This is the left flank of a theatre cart's base: it hides the electronics and is wiped daily. Thirty a year.

Datum: the floor, the cart's centre plane, and the seam to the front cover. At the seam both covers must match. The half-width there is 238 mm at height 150, 239 at 200, 217 at 315, 190 at 426 and 176 at 456, with a 20 mm edge radius on top. Leave 0.5 mm on your side of the seam.

The chassis top is at 150, and its edge is 215 mm out near the seam. The deck's top is at 453, with M4 threads 146 mm out, at 22, 142, 262 and 382 behind the seam. The rear panel's flange stands 128.5 mm out. Equipment inside reaches 200 mm out, up to height 250, and a caster's nut 422 behind the seam reaches 215 mm out, up to height 168. A bumper is glued on at the rear corner between heights 154 and 194, and screwed to the chassis from below. You have room to 260 mm out and 500 mm back.

A large, thin, curved shell at 30 a year suits vacuum forming: one cheap mould, then a router for the edges and holes. The material is flame-retardant ABS, 3 mm, painted.

Forming wants flanks that lean. From its crease at height 200 the side draws in from 240 to 181 mm at the top, so it leaves the mould freely. Below the crease the skirt turns in by no more than 3 mm, which its open edge can spring over.

The top turns inward over the deck and rests on it, which puts the surface at 456. Four 4.5 mm holes there take the screws, so the flank shows none above its crease. The inner edge ends 129 mm out, 0.5 mm from the rear panel's flange. The bottom is open and stands at chassis level. The rear corner is rounded, and the skirt is left plain there for the bumper's glue.

The bumper holds the skirt's rear, but not its foot at the seam, 306 mm below the top. A 400 mm width of this flank, 3 mm thick and bowed by 5.6, has about 4250 mm⁴, so a cloth's 10 N would move a free edge some 10 × 306³ / (3 × 2200 × 4250) = 10 mm, and the covers would no longer match. So the skirt has a 4.5 mm hole 20 mm behind the seam at height 169, for an M4 button screw into a steel angle. The angle is asked of the chassis's designer: 2 mm thick and 20 wide, its upright against the skirt's inner face with an M4 press nut, and its foot screwed into an M4 thread in the chassis, 205 mm out.

The model, in CadQuery:

```python
"""Left cover. x points to the rear, and its zero is 142 mm behind the seam; y = 0 is the cart's centre plane, with this cover on the -y side; z = 0 is the floor."""

import math
import cadquery as cq

CLEARANCE = {2: 2.4, 2.2: 2.6, 2.5: 2.9, 2.9: 3.4, 3: 3.4, 4: 4.5, 5: 5.5, 6: 6.6, 8: 9}

FLOOR = 150
SHELL_WALL, SHELL_TOP, SHELL_SEAM, SHELL_OPENING = 3, 456, -142, 129
SHELL_ROWS = [
    (FLOOR, -391, -338, 226, 42, 240, 307, 225, 45, 330),
    (200, -402, -348, 228, 42, 240, 309, 225, 45, 333),
    (315, -345, -298, 208, 42, 219, 303, 205, 45, 324),
    (426, -274, -232, 184, 42, 195, 293, 183, 45, 312),
    (SHELL_TOP, -258, -217, 171, 38, 181, 283, 171, 38, 301),
]
SHELL_EDGE_R = 20
RIM_SIDE_SCREWS = [(x, -146) for x in (-120, 0, 120, 240)]
SKIRT_SIDE_SCREW = (SHELL_SEAM + 20, -239, 169)  # into an angle on the chassis; it keeps the skirt in line at the seam


def shell_section(k, inset):
    """One level of the base shell; inset moves its faces inward, square to their slope."""
    low, row, high = SHELL_ROWS[max(k - 1, 0)], SHELL_ROWS[k], SHELL_ROWS[min(k + 1, len(SHELL_ROWS) - 1)]
    slope = [(b - a) / (high[0] - low[0]) for a, b in zip(low, high)]
    drop = inset if row is high else 0
    z, nose, xf, yf, rf, widest, xr, yr, rr, tail = [v - drop * s for v, s in zip(row, slope)]
    front, side, rear = [inset * math.hypot(1, slope[i]) for i in (1, 5, 9)]

    def mitre(wall, bow, half):
        angle = 2 * math.atan(bow / half)
        return (wall - side * math.sin(angle)) / math.cos(angle)

    xf, xr = xf + mitre(front, xf - nose, yf), xr - mitre(rear, tail - xr, yr)
    wire = (
        cq.Workplane("XY", origin=(0, 0, z))
        .moveTo(xf, side - yf)
        .threePointArc((0, side - widest), (xr, side - yr))
        .threePointArc((tail - rear, 0), (xr, yr - side))
        .threePointArc((0, widest - side), (xf, yf - side))
        .threePointArc((nose + front, 0), (xf, side - yf))
        .close()
        .val()
    )
    wire = wire.fillet2D(rf - inset, [v for v in wire.Vertices() if v.X < 0])
    return wire.fillet2D(rr - inset, [v for v in wire.Vertices() if v.X > 0])


def shell_body(inset=0):
    """The base shell as one solid: skirt, flank and shoulder."""
    levels = [shell_section(k, inset) for k in range(len(SHELL_ROWS))]
    return (
        cq.Workplane(obj=cq.Solid.makeLoft(levels[:2]))
        .union(cq.Workplane(obj=cq.Solid.makeLoft(levels[1:4])))
        .union(cq.Workplane(obj=cq.Solid.makeLoft(levels[3:])))
        .faces(">Z")
        .edges()
        .fillet(SHELL_EDGE_R - inset)
    )


cover_limits = cq.Workplane("XY").box(
    400 - (SHELL_SEAM + 0.5), 300 - SHELL_OPENING, 500, centered=False
).translate((SHELL_SEAM + 0.5, -300, 0))

rim_holes = (
    cq.Workplane("XY", origin=(0, 0, SHELL_TOP + 1))
    .pushPoints(RIM_SIDE_SCREWS)
    .circle(CLEARANCE[4] / 2)
    .extrude(-(SHELL_WALL + 2))
)

# deeper than the wall, which is bowed here
x, y, z = SKIRT_SIDE_SCREW
skirt_hole = (
    cq.Workplane("XZ", origin=(x, y - 1, z))
    .circle(CLEARANCE[4] / 2)
    .extrude(-(SHELL_WALL + 2))
)

result = (
    shell_body()
    .cut(shell_body(SHELL_WALL))
    .intersect(cover_limits)
    .cut(rim_holes)
    .cut(skirt_hole)
)
```
